A turbine's spiral case is built from short sections that narrow as water leaves inward to the guide vanes. This is the first section after the inlet pipe, covering 13° of the 360°. Each part of the circumference should get equal flow.

Datum O is the point on the inlet axis nearest the vertical shaft, 438 mm from it.

- Inlet pipe: 312.7 mm outside, 300 mm bore, ending at O.
- Next section: starts 97.4 mm downstream of O and 16.1 mm toward the shaft, 306 mm outside, heading 26.6° off the inlet axis.
- Toward the shaft it opens onto two rings. The upper one's top is 48 mm above O, the lower one's underside 59.8 mm below.
- A support rib crosses underneath, 48 mm downstream, carrying part of the set's weight.
- Proof pressure 1.5 bar, river water inside.
- 100 needed yearly.

Between two round neighbours of slightly different size, the simplest shape that can be cut flat and rolled is a cone. This one narrows from 312.7 to 306 mm outside with a half angle of 1.9°. Its bore area falls by 4.4%, close to the 13/360 = 3.6% of the water that has left by then.

Its axis turns 9.4° from the inlet pipe, and the next section turns 17.2° more. At each seam both neighbours would touch one common sphere, so they meet in a flat mitre and fit without forming.

I use 6.35 mm S235 plate, the same wall as the inlet pipe, so the bores run on without a step. Pressure needs little of it: 0.15 × 150 / 6.35 = 3.5 MPa.

The blank is plasma cut with both mitres and the opening, then rolled. The lips are cut square to the plate and stand on the rings with their inner edge, which leaves an open groove outside for the weld.

The model, in CadQuery:

```python
"""Shell 1. Rolled cone n of the spiral, 1 at the inlet. The last runs into the side of the inlet pipe.
Its edges are ground to a V at fit-up, welded through and ground flush; neither bevel nor bead is drawn"""

import math
import cadquery as cq

PLATE_6 = 6.35
PLATE_10 = 9.53
PLATE_19 = 19.05
PLATE_32 = 31.75
WELD_GAP = 0.1
CASE_Z = 328
INLET_R = 150 + PLATE_6
INLET_Y = 438
SEAMS = [  # wrap angle, radius to the section's middle, outside radius of the section
    (0, INLET_Y, INLET_R), (13, 433, 153), (34.5, 425, 148), (54.5, 418, 141), (74.5, 413, 135), (95, 409, 128),
    (117, 408, 125), (138, 408, 121), (158, 405, 116), (178, 402, 112), (198, 399, 108), (218, 396, 103),
    (238, 392, 98), (258, 388, 92), (278, 385, 87), (304, 376, 82), (347, 350, 76)]
FLANGE_X = 531
PIPE_END_X = FLANGE_X + 9
RING_TOP = 376
VANE_HEIGHT = 57
VANE_TOP = RING_TOP - PLATE_32
VANE_Z = VANE_TOP - VANE_HEIGHT
RING_BOTTOM = VANE_Z - PLATE_19


def seam_middle(k):
    wrap, reach, _ = SEAMS[k]
    wrap = math.radians(wrap)
    return cq.Vector(-reach * math.sin(wrap), -reach * math.cos(wrap), CASE_Z)


def cone(n):
    """Frame (X downstream, Y outward), length, first radius and half angle of shell n; 0 is the inlet pipe.
    Neighbours touch one sphere at their seam, so they meet in a flat mitre."""
    start, r = (seam_middle(n - 1), SEAMS[n - 1][2]) if n else (cq.Vector(PIPE_END_X, -INLET_Y, CASE_Z), INLET_R)
    run = seam_middle(n) - start
    return cq.Plane(start, run, cq.Vector(0, 0, 1)), run.Length, r, math.asin((r - SEAMS[n][2]) / run.Length)


def cone_radius(n, x, depth=0):
    _, _, r, taper = cone(n)
    return (r - depth) / math.cos(taper) - x * math.tan(taper)


def mitre(k):
    """The plane of seam k, facing downstream."""
    (before, _, _, a), (after, _, r, b) = cone(k), cone(k + 1)
    way = before.xDir * (1 / math.cos(a)) + after.xDir * (1 / math.cos(b))
    origin = after.origin + way * (r * (math.tan(a) + math.tan(b)) / way.dot(way))
    return cq.Plane(origin, cq.Vector(0, 0, 1), way)


OVERRUN = 45  # of a cone past its seams, before the mitres are cut


def cone_section(n, depth):
    """The wall of shell n."""
    ends = (-OVERRUN, cone(n)[1] + OVERRUN)
    points = [(x, cone_radius(n, x, depth)) for x in ends] + [(x, cone_radius(n, x)) for x in ends[::-1]]
    return cq.Workplane("XY").polyline(points).close()


def mouth(n, x):
    """The opening toward the vanes: both lips are cut square and stand on the stay rings with their inner edge."""
    r = cone_radius(n, x, PLATE_6)
    lips = [cq.Vector(x, -3 * math.sqrt(r * r - h * h), 3 * h) for h in (RING_TOP - CASE_Z, RING_BOTTOM - CASE_Z)]
    return cq.Wire.makePolygon([cq.Vector(x, 0, 0), *lips], close=True)


def on_shell(n, x, turn, depth=0):
    """A point so deep in shell n's wall, and the wall's normal there, which meets the axis at x. turn: radians from the outer equator."""
    _, _, r, taper = cone(n)
    normal = cq.Vector(math.tan(taper), math.cos(turn), math.sin(turn)).normalized()
    return cq.Vector(x, 0, 0) + normal * (r - x * math.sin(taper) - depth), normal


def shell_end(n, k, turn):
    """The x at which shell n's square-cut edge touches seam k."""
    frame, seam, xs = cone(n)[0], mitre(k), []
    for depth in (0, PLATE_6):
        start, ahead = (frame.toWorldCoords(on_shell(n, x, turn, depth)[0]) for x in (0, 1))
        xs.append((seam.origin - start).dot(seam.zDir) / (ahead - start).dot(seam.zDir))
    return min(xs) - WELD_GAP / 2 if k == n else max(xs) + WELD_GAP / 2


def torch_cut(n, k):
    """The cut along seam k that trims the rolled plate. It is square to the plate, as it is cut in the flat."""
    turns = [math.radians(a) for a in range(0, 360, 5)]
    marks = [on_shell(n, shell_end(n, k, turn), turn) for turn in turns]
    rails = [
        cq.Edge.makeSpline(
            [point + normal * out for point, normal in marks],
            periodic=True,
            parameters=[float(i) for i in range(len(marks) + 1)],
        )
        for out in (-PLATE_10, 1)
    ]
    return cq.Face.makeRuledSurface(*rails)


n = 1

length = cone(n)[1]
opening = cq.Solid.makeLoft([mouth(n, -OVERRUN), mouth(n, length + OVERRUN)], True)
shell = cone_section(n, PLATE_6).revolve(360, (0, 0, 0), (1, 0, 0)).cut(cq.Workplane(obj=opening))
shell = shell.split(torch_cut(n, n - 1)).solids(">X")
shell = shell.split(torch_cut(n, n)).solids("<X")

result = cq.Workplane(obj=shell.val())
```
